The beam of a chain digger telescopes on a solid bar to tighten the chain. Design the side of that beam that is clamped to the bar. Datum: the drive shaft's axis, x toward the nose, with the beam in its normal position.
- The bar is 50.8 mm high and ends at x 380. M10 clamp bolts enter it at x 255 and 335, on the centreline.
- The beam must move out 35 mm and back 15 mm.
- A 20 mm nose pin crosses at x 567.
- Two cross plates join it, 25.8 to 32.2 mm above and below the centreline, x 205 to 505.
- A tensioning screw pushes a block on the outer face at x 192 to 205.
- The chain passes 44 mm from the centreline; stay inside it. Nothing may reach inward of x 180.
- 1,500 N across the nose, shared with a second side; 4.4 kN of chain pull.
- Abrasive soil. 40 a year.

At full extension the nose stands 602 − 380 = 222 mm beyond the bar's end. Half of 1,500 N there gives 167 N m. A plate 4.76 mm thick and 72 mm high has a section modulus of 4,110 mm³, so it sees about 40 MPa without counting the cross plates. S355 leaves plenty for stones and wear.

It is flat, so laser cutting finishes it, holes included. The height keeps 8 mm between plate and chain. The nose end is a half round about the pin, which follows the chain's turn, and the pin's hole is 20.3 mm.

Two slots, 11 mm wide with 50 mm between end centres, give the movement. They lie off-centre about the bolts because the beam goes out further than it goes back. Moving out 35 mm takes up 70 mm of chain. The inner corners are rounded to 6 mm.

CAD program (CadQuery, mm):

```python
"""Beam side."""

import math
import cadquery as cq

PLATE = 4.76
CLEAR = {3: 3.2, 4: 4.5, 5: 5.5, 6: 6.6, 8: 9, 10: 11, 12: 13.5, 20: 20.3}
DIG_PITCH = 42.01
DIG_LINKS = 36
DIG_TEETH = 10
NOSE_TEETH = 8
BEAM_H = 72
BEAM_FROM = 185
CLAMP_BOLTS = (255, 335)
TAKE_UP = 35
LET_BACK = 15


def sin(angle):
    return math.sin(math.radians(angle))


def cos(angle):
    return math.cos(math.radians(angle))


def chain_span(pitch, n1, n2, links):
    """The distance between two chain wheels for a whole number of links."""
    r1, r2 = (pitch / 2 / sin(180 / n) for n in (n1, n2))
    span = links * pitch / 3
    for _ in range(20):
        a = math.asin((r1 - r2) / span) / math.pi
        span = (links - n1 * (0.5 + a) - n2 * (0.5 - a)) * pitch / 2 / cos(180 * a)
    return span


BOOM_L = chain_span(DIG_PITCH, DIG_TEETH, NOSE_TEETH, DIG_LINKS)
nose_hole = CLEAR[20]
clamp_bolts = CLAMP_BOLTS

side = (
    cq.Workplane("XY")
    .moveTo(BEAM_FROM, -BEAM_H / 2)
    .lineTo(BOOM_L, -BEAM_H / 2)
    .threePointArc((BOOM_L + BEAM_H / 2, 0), (BOOM_L, BEAM_H / 2))
    .lineTo(BEAM_FROM, BEAM_H / 2)
    .close()
    .pushPoints([(BOOM_L, 0)])
    .circle(nose_hole / 2)
    .pushPoints([(x + (LET_BACK - TAKE_UP) / 2, 0) for x in clamp_bolts])
    .slot2D(TAKE_UP + LET_BACK + CLEAR[10], CLEAR[10])
    .extrude(PLATE)
    .edges("|Z and <X")
    .fillet(6)
)

result = side
```
